- Seals a wound motor core and joins it to bearings, circuit boards and cover.
- Datum: axis; z toward the rotor's closed end.
- Core: 57 mm across, z -17 to 19; coil heads from z -22.2 to 24.2. Magnets turn at radius 29.2 mm.
- Four 1.2 mm pins run from the core out of the rear to the boards: three phase pins at radius 26.5 mm, at 40, 80 and 120°, to z -58.4, and an earth pin at radius 27 mm, at 240°, to z -38.4.
- Two 22 × 7 mm bearings, pressed in against stops at z 20.5 and -20.
- Rotor: rim at z -21, radius 36.5 mm; inner end wall beyond z 33.
- Cover: face at z -27, bore 76 mm, sealed by a 78 × 2 mm O-ring and held by four 3.5 mm tapping screws at radius 47 mm, at 30, 135, 240 and 315°.
- Boards rest at z -34 on three 3.5 mm screws at radius 31 mm, at 60, 137 and 318°.
- A 30 mm cap is glued over the rear bearing.
- Up to 37 W of heat, winding at 130 °C, IP44.
- 50,000 a year.

Bearing seats must keep their size beside a 130 °C winding, so the compound is BMC, a thermoset that does not soften there. It is pressed round the wound core in a heated mould.

Moulding cannot promise a bearing fit, so both seats are bored afterwards to 21.97 mm, 0.03 mm under the bearings. Nowhere under the magnets does the compound stand proud of the iron, so the iron alone sets the air gap.

A 4 mm flange closes the rear. Its O-ring groove is 1.5 mm deep, which squeezes the 2 mm cord by 25%, and a shallow ridge inside the groove centres the cover. Four bosses, 11.5 mm long, take the cover's screws. Three posts lift the boards 7 mm off the flange.

The front coil heads lie under 3.3 mm of compound. Nine fins on that face, 2 mm thick and 3.5 mm high, give heat to the air inside the rotor.

The part in build123d (millimetres):

```python
"""Stator overmould."""

from functools import cache
from math import cos, radians, sin, tan
from build123d import *

WALL = 2.5
FAR = 200
DRAFT = 0.6
LEAN = tan(radians(DRAFT))
TEETH, STACK_R, STACK_BORE, STACK_L, STACK_Z = 9, 28.5, 19.4, 36, 1
YOKE, SHOE, TOOTH, SLOT_MOUTH, NEEDLE_LANE, LINER, HEAD, GUARD_H = 13, 26, 3, 2.4, 2, 1.2, 4, 3
PIN_D, PIN_L, PIN_AT, PIN_ANGLES, SOCKET_W, SOCKET_H, SOCKET_DEPTH = 1.2, 38, 26.5, (40, 80, 120), 3.4, 6, 3.8
PIN_HOLE = 1.1
STAR_L, STAR_ANGLE, EARTH_L, EARTH_AT, EARTH_ANGLE = 5.2, 160, 26, 27, 240
SOCKET_TOP = STACK_L / 2 + LINER + SOCKET_H
PIN_FOOT = STACK_Z - SOCKET_TOP + SOCKET_DEPTH
PIN_END = PIN_FOOT - PIN_L
BEARING_D, BEARING_W, SEAT_D, FRONT_SEAT = 22, 7, 21.97, 20.5  # 608 to ISO 15 in seats bored 0.03 under
BASE_Z, BASE_T, BASE_R, STATOR_TOP, NOSE_Z = 27, 4, 43.5, FRONT_SEAT + BEARING_W, 31.5
SEAL_R = 40
SEAL_DEPTH = 1.5
BOARD_Z = 34
BOARD_T = 1.6
BOARD_SCREW_AT = 31
BOARD_ANGLES = (43, 120, 222)
SPACER_L = 20
EARTH_END = -BOARD_Z - BOARD_T - 2.8
CAP_D = 30
CAP_T = 2
CAP_SINK = 1.5
COVER_IN = 38
EAR_AT = 47
EAR_BOSS = 11.5
EAR_ANGLES = (45, 150, 225, 300)
BOARD_SCREW_L = 32
PILOT = 3
BURR = 0.1  # trimmed edges and gate marks of inserts
UP = (Align.CENTER, Align.CENTER, Align.MIN)


def polar(r, angle):
    return r * cos(radians(angle)), r * sin(radians(angle))


def ring_of(r, angles, z=0):
    return [(*polar(r, a), z) for a in angles]


def from_behind(angles):
    return [180 - a for a in angles]


def both_sides(half):
    return half + [(-u, v) for u, v in half[::-1]]


def turned(*points, rounds=()):
    """A body of revolution about z; rounds are (corner, radius)."""
    with BuildPart() as body:
        with BuildSketch(Plane.XZ) as section:
            Polygon(*points, align=None)
            for corner, radius in rounds:
                fillet(section.vertices().sort_by_distance(points[corner])[0], radius)
        revolve(axis=Axis.Z)
    return body.part


def pilot_hole(depth):
    return Solid.make_cone(PILOT / 2 + 0.05, PILOT / 2 - 0.05, depth)


def prism(plane, points, half=FAR):
    with BuildPart() as body:
        with BuildSketch(plane):
            Polygon(*points, align=None)
        extrude(amount=half, both=True)
    return body.part


def wedge(plane, middle, thick, z, reach):
    """A plate that is thickest at height z and drafted up and down from there."""
    thin = thick / 2 - reach * LEAN
    return prism(plane, [(middle + w, h) for w, h in both_sides([(thin, z - reach), (thick / 2, z), (thin, z + reach)])])


def tube(bore, outside, length):
    with BuildPart() as body:
        Cylinder(outside / 2, length, align=UP)
        Hole(bore / 2)
    return body.part


def star(grow, shoes=False):
    """Yoke and teeth, grown by the thickness of their insulation."""
    with BuildSketch() as outline:
        RegularPolygon(YOKE + grow, TEETH, major_radius=False, rotation=180 / TEETH)
        with PolarLocations(SHOE, TEETH):
            Rectangle(SHOE - YOKE + 1, TOOTH + 2 * grow, align=(Align.MAX, Align.CENTER))
            if shoes:
                Rectangle(grow, 13 + 2 * grow, align=(Align.MAX, Align.CENTER))
    return outline.sketch


@cache
def make_stator_stack():
    with BuildPart() as stack:
        with BuildSketch():
            Circle(STACK_R)
            RegularPolygon(SHOE, TEETH, major_radius=False, rotation=180 / TEETH, mode=Mode.SUBTRACT)
            with PolarLocations(STACK_R, TEETH, 180 / TEETH):
                Rectangle(6, SLOT_MOUTH, mode=Mode.SUBTRACT)
            add(star(0))
            Circle(STACK_BORE / 2, mode=Mode.SUBTRACT)
            with Locations(polar(EARTH_AT, EARTH_ANGLE)):
                Rectangle(PIN_HOLE, PIN_HOLE, mode=Mode.SUBTRACT)
        extrude(amount=STACK_L / 2, both=True)
    return stack.part


def coil_guards(burr=0):
    """Flanges inside and outside each coil's head."""
    with BuildPart() as guards:
        for inner, width in ((YOKE, 8), (SHOE - LINER, 14)):
            with Locations((0, 0, STACK_L / 2 + LINER)), PolarLocations(inner, TEETH):
                Box(LINER + burr, width, GUARD_H, align=(Align.MIN, Align.CENTER, Align.MIN))
    return guards.part


def pin_sockets():
    with BuildPart() as sockets:
        with BuildSketch(Plane.XY.offset(SOCKET_H - SOCKET_TOP)) as feet, Locations(*[Rot(0, 0, a) * Pos(PIN_AT, 0) for a in (*PIN_ANGLES, STAR_ANGLE)]):
            Rectangle(SOCKET_W, SOCKET_W)
        extrude(amount=LINER)
        extrude(feet.sketch, SOCKET_H, dir=(0, 0, -1), taper=DRAFT)
    return sockets.part


@cache
def make_winding():
    """Nine tooth coils in star, with a lane for the needle between them; their ends are wrapped round the pins. Drawn as the room that the wire fills"""
    half, head, inner, outer, wrap = radians(180 / TEETH), STACK_L / 2 + LINER + HEAD, YOKE + LINER, SHOE - LINER, STAR_L - SOCKET_DEPTH
    lane = [(u, u * tan(half) - NEEDLE_LANE / 2 / cos(half)) for u in (inner + 1.5, outer - 2)]
    flank = [(inner, lane[0][1]), *lane, (outer, lane[1][1])]
    with BuildPart() as coil:
        add(prism(Plane.XY, [(u, -v) for u, v in flank] + flank[::-1], head))
        chamfer(coil.edges().filter_by(Plane.XY), 1.2)
        Box(FAR, TOOTH + 2 * LINER, STACK_L + 2 * LINER, mode=Mode.SUBTRACT)
    with BuildPart() as end:
        way = [(outer - 2.5, head - 1.5), (outer, head - 1.5), (outer, SOCKET_TOP), (PIN_AT, SOCKET_TOP), (PIN_AT, SOCKET_TOP + wrap), (outer - 0.5, SOCKET_TOP + wrap)]
        add(prism(Plane.XZ, [(u, -z) for u, z in way], 0.5))
        with Locations((PIN_AT, 0, -SOCKET_TOP - wrap)):
            Cylinder(PIN_D, wrap, align=UP)
            Hole(PIN_D / 2 + 0.02)
    with BuildPart() as winding:
        with PolarLocations(0, TEETH):
            add(coil.part)
        with Locations((0, 0, head - 2), (0, 0, -head)):  # the wires that cross from coil to coil
            add(tube(32, 36, 2))
        add([Rot(0, 0, a) * end.part for a in (*PIN_ANGLES, STAR_ANGLE)])
    return winding.part


@cache
def wound_core():
    """Stack, insulators, winding and pins, as they stand in the mould."""
    with BuildPart() as core:
        extrude(star(LINER, shoes=True), STACK_L / 2 + LINER, both=True)
        Hole(YOKE - 0.5)
        add([coil_guards(BURR), Rot(180, 0, 0) * coil_guards(BURR)])
        add([make_stator_stack(), Pos(*polar(EARTH_AT, EARTH_ANGLE)) * Box(PIN_HOLE, PIN_HOLE, STACK_L), pin_sockets(), make_winding()])
        for places, length in ((ring_of(PIN_AT, PIN_ANGLES, PIN_END), PIN_L), (ring_of(PIN_AT, [STAR_ANGLE], PIN_FOOT - STAR_L), STAR_L),
                               (ring_of(EARTH_AT, [EARTH_ANGLE], EARTH_END), EARTH_L)):
            with Locations((0, 0, -STACK_Z)), Locations(*places):
                Cylinder(PIN_D / 2 + 0.02, length, align=UP)
    return Pos(0, 0, STACK_Z) * core.part


@cache
def stator_form():
    """The overmould as it leaves the mould, before the wound core takes its room."""
    back, front, step = -BASE_Z, BASE_T - BASE_Z, STACK_Z - STACK_L / 2 + 0.1
    ears, posts = ring_of(EAR_AT, from_behind(EAR_ANGLES), back), ring_of(BOARD_SCREW_AT, from_behind(BOARD_ANGLES), -BOARD_Z)
    fin = prism(Plane.XZ, [(14, STATOR_TOP), (26, STATOR_TOP), (25, NOSE_Z - 0.5), (14, NOSE_Z - 0.5)]) & wedge(Plane.YZ, 0, 2, STATOR_TOP, 10)
    with BuildPart() as stator:
        add(turned((0, back), (COVER_IN - 4, back), (COVER_IN - 3.8, back - 3), (COVER_IN - 0.3, back - 3), (COVER_IN - 0.1, back),  # pilot for the cover
                   (SEAL_R - 1.2, back), (SEAL_R - 1.1, back + SEAL_DEPTH), (SEAL_R + 1.5, back + SEAL_DEPTH), (SEAL_R + 1.6, back),  # O-ring groove
                   (BASE_R, back), (BASE_R - 0.1, front), (STACK_R + 3, front), (STACK_R, step - 1.5), (STACK_R - 0.05, step), (STACK_R - 0.2, step),
                   (STACK_R - 0.6, STATOR_TOP), (15, STATOR_TOP), (14.8, NOSE_Z), (0, NOSE_Z),
                   rounds=[(11, 1.5), (15, 0.5)]))
        with PolarLocations(0, TEETH):
            add(fin)
        with BuildSketch(Plane.XY.offset(back)) as tabs:
            for a in from_behind(EAR_ANGLES):
                with Locations(polar(EAR_AT, a)):
                    Trapezoid(18, 10, 65, rotation=a - 90)
            fillet(tabs.vertices().filter_by(lambda v: Vector(v).length > EAR_AT), 3)
        extrude(amount=WALL)
        with Locations((0, 0, back)):
            add(tube(CAP_D - 2 * CAP_T - 0.4, CAP_D + 0.4, CAP_SINK), mode=Mode.SUBTRACT)
        with Locations(*ears):
            Cone(4.4, 4.2, EAR_BOSS, align=UP)
            Cone(PILOT / 2 - 0.05, PILOT / 2 + 0.06, EAR_BOSS, align=UP, mode=Mode.SUBTRACT)
        with Locations(*posts):
            Cone(3.7, 3.9, BOARD_Z - BASE_Z, align=UP)
            add(pilot_hole(BOARD_SCREW_L - SPACER_L - 2 * BOARD_T + 0.7), mode=Mode.SUBTRACT)
        cored = BEARING_D / 2 - 0.3
        add(turned((0, back), (cored + 0.7, back), (cored + 0.1, back + 0.8), (cored, back + BEARING_W), (8.3, back + BEARING_W), (7.9, FRONT_SEAT), (cored, FRONT_SEAT),
                   (cored + 0.1, FRONT_SEAT + BEARING_W), (cored + 0.6, FRONT_SEAT + BEARING_W + 1), (cored + 0.7, NOSE_Z), (0, NOSE_Z)), mode=Mode.SUBTRACT)
    return stator.part


with BuildPart() as stator:
    add(stator_form())
    add(wound_core(), mode=Mode.SUBTRACT)
    with Locations((0, 0, FRONT_SEAT), (0, 0, -BASE_Z - 1)):
        Cylinder(SEAT_D / 2, BEARING_W + 1, align=UP, mode=Mode.SUBTRACT)

result = stator.part
```
